Design the side sheet of an arc chute. Two sheets hold a row of steel plates that split and cool the arc in a 230/400 V circuit breaker.

Lengths run back from the front runner's face, heights up from the chute's lower edge.

- The rear runner's face is at 18.7 mm.
- There are 13 plates, 0.6 mm thick, the first centred at 1.08 mm and the rest at 1.379 mm pitch. Each has two tabs on this side, 3 mm high, centred at heights 3.5 and 13 mm and projecting 0.5 mm.
- The housing wall is 0.6 mm outside the plates' bodies.
- Above height 16.2 mm, a housing rib reaches back to 0.65 mm.
- Ribs limit the height to between -0.1 and 25.1 mm.
- The sheet must keep the plates insulated from each other beside the arc, and hold them as one pack during assembly.
- Yearly need: 360,000.

A metal sheet would join the plates electrically, so the cheek must insulate, and it must do so right beside an arc. Vulcanised fibre does both; its surface gives off gas that helps to cool the arc.

It is 0.5 mm thick, the length of the tabs, which leaves 0.1 mm to the housing wall. Flat sheet of one thickness lets a die cut the outline and all 26 slots in one stroke.

The slots are 2.92 mm high for tabs of 3 mm, and this 0.08 mm of press holds the pack together. Their width equals the plate's 0.6 mm, without any press: tightness in that direction would add up over 13 plates and push on webs only 0.78 mm wide.

The sheet is 18.5 mm long, 0.1 mm short of each runner, and 25 mm high. Above 16 mm its front edge steps back by 0.7 mm; without the step it would run into the housing rib.

CAD program (FreeCAD, mm):

```python
"""Chute cheek. Two of them, pressed on the plates' tabs, make the arc chute one pack.

x runs back from midway between the runners, 9.35 mm behind the front runner's face; y runs up from the chute's lower edge.
"""

import FreeCAD as App
import Part
from FreeCAD import Vector

PLAY = 0.1
STRIP = 1.5
RUNNER_T = 0.8
RISER_Y = 42.25
CHUTE_Y, CHUTE_Z, PLATES, PLATE_T = (21.6, RISER_Y - (STRIP + RUNNER_T) / 2), (73, 98), 13, 0.6
CHUTE_L = CHUTE_Y[1] - CHUTE_Y[0] - RUNNER_T
CHUTE_H = CHUTE_Z[1] - CHUTE_Z[0]
PLATE_PITCH = (CHUTE_L + PLATE_T) / (PLATES + 1)
CHEEK_T, TAB, TABS = 0.5, 3, (3.5, 13)
RUNNER_TOP = 89


def span(u0, v0, u1, v1):
    """A rectangle between two corners, as thick as the cheek."""
    return Part.makeBox(u1 - u0, v1 - v0, CHEEK_T, Vector(u0, v0, -CHEEK_T / 2))


cheek = span(PLAY - CHUTE_L / 2, 0, CHUTE_L / 2 - PLAY, CHUTE_H)
cuts = [span(-CHUTE_L, RUNNER_TOP - CHUTE_Z[0], 0.8 - CHUTE_L / 2, CHUTE_H)]
slot_h = TAB - 0.08
for z in TABS:
    for i in range(PLATES):
        x = (i - (PLATES - 1) / 2) * PLATE_PITCH
        cuts.append(span(x - PLATE_T / 2, z - slot_h / 2, x + PLATE_T / 2, z + slot_h / 2))

result = cheek.cut(cuts)
Part.show(result)
```
